A lever in an air gripper: a sliding pin turns it, and it swings a finger. Origin on the pivot, x toward the finger, y outward; sizes in mm.

- It lies in a slot 6.45 wide in the gripper's body. The body's side is at y 3.98 and its nose at x 4.4.
- Pivot: hardened pin, 3.18, which turns in the body and must be fixed to this lever.
- Drive: a hardened 3.18 pin moves along a straight line parallel to the body's axis, 13.8 inward of the pivot, from 0.75 behind it to 3.45 ahead.
- Finger: held by 6-32 screws at x 11.36 and 22.54, y 0, entering from one face. Its shoulder bears on this lever's outer side at y 4. Some fingers also use a 1/8 in slip pin at x 16.95.
- Force from the drive pin at 10 bar: 118 N closing and 143 N opening, or 235 and 285 N if one finger takes it all.
- Greased. Yearly need: 200.

The drive pin moves in a straight line while the lever turns, so its distance from the pivot changes from 13.8 to 14.2 mm. An open fork, 3.25 mm wide, allows that. Its root leaves about 0.5 mm above the pin, and the arm ends at 17.3 mm, beyond the pin at its farthest.

Fork and pivot carry hardened pins, so I mill the lever from 16MnCr5, case-harden those areas to 58 HRC and grind them. The finger threads stay soft.

It is 6.35 mm thick, 0.1 mm less than the slot, and 8 mm wide, which brings its outer side to the finger's shoulder. At a screw hole the section modulus is (8³ − 3.5³) × 6.35 / 48 = 62 mm³. The worst torque, with the lever open at 14°, is 285 N × 13.8 mm / cos² 14° = 4.2 N m, and makes at most 68 MPa there.

The pivot hole is 3.17 mm, so the pin presses in and turns with the lever. The bar reaches 27.5 mm, 5 mm past the outer screw. Chamfers lead both pins in.

CAD program (CadQuery, mm):

```python
"""Jaw."""

import cadquery as cq

LEAD = 0.3  # lead-in chamfer
UNC6 = (3.505, 0.794, 2.7)  # 6-32 UNC
PIN_PRESS = 3.17
PIN_SLIP = 3.2
PIN_RUN = 3.25
JAW_W, JAW_T, JAW_L = 8, 6.35, 27.5
JAW_DOWEL_X, JAW_SCREW_PITCH = 16.95, 11.18
JAW_SCREWS = [(JAW_DOWEL_X + s * JAW_SCREW_PITCH / 2, 0) for s in (-1, 1)]
ARM_L, FORK_ROOT, FORK_W = 17.3, 13.3, PIN_RUN  # the arm and its fork for the drive pin
JAW_OUTLINE = [  # x, y, corner radius
    (-JAW_W / 2, JAW_W / 2, 1), (JAW_L, JAW_W / 2, 0.5), (JAW_L, -JAW_W / 2, 0.5),
    (JAW_W / 2, -JAW_W / 2, 2.5), (JAW_W / 2, -ARM_L, 1), (-JAW_W / 2, -ARM_L, 1)]


jaw = cq.Workplane("XY").polyline([c[:2] for c in JAW_OUTLINE]).close().extrude(JAW_T / 2, both=True)
for x, y, radius in JAW_OUTLINE:
    jaw = jaw.edges("|Z").edges(cq.selectors.NearestToPointSelector((x, y, 0))).fillet(radius)

fork = (  # the fork, with a lead-in
    cq.Workplane("XY")
    .moveTo(-FORK_W / 2 - LEAD, -ARM_L)
    .lineTo(-FORK_W / 2, LEAD - ARM_L)
    .lineTo(-FORK_W / 2, -FORK_ROOT)
    .threePointArc((0, FORK_W / 2 - FORK_ROOT), (FORK_W / 2, -FORK_ROOT))
    .lineTo(FORK_W / 2, LEAD - ARM_L)
    .lineTo(FORK_W / 2 + LEAD, -ARM_L)
    .close()
    .extrude(JAW_T / 2, both=True)
)
jaw = jaw.cut(fork)

for face in ("<Z", ">Z"):
    jaw = jaw.faces(face).workplane(origin=(0, 0, 0)).cskHole(PIN_PRESS, PIN_PRESS + 2 * LEAD, 90)

jaw = (
    jaw.faces(">Z").workplane(origin=(0, 0, 0))
    .pushPoints([(JAW_DOWEL_X, 0)]).hole(PIN_SLIP)
    .pushPoints(JAW_SCREWS).hole(UNC6[0])
)

result = jaw
```
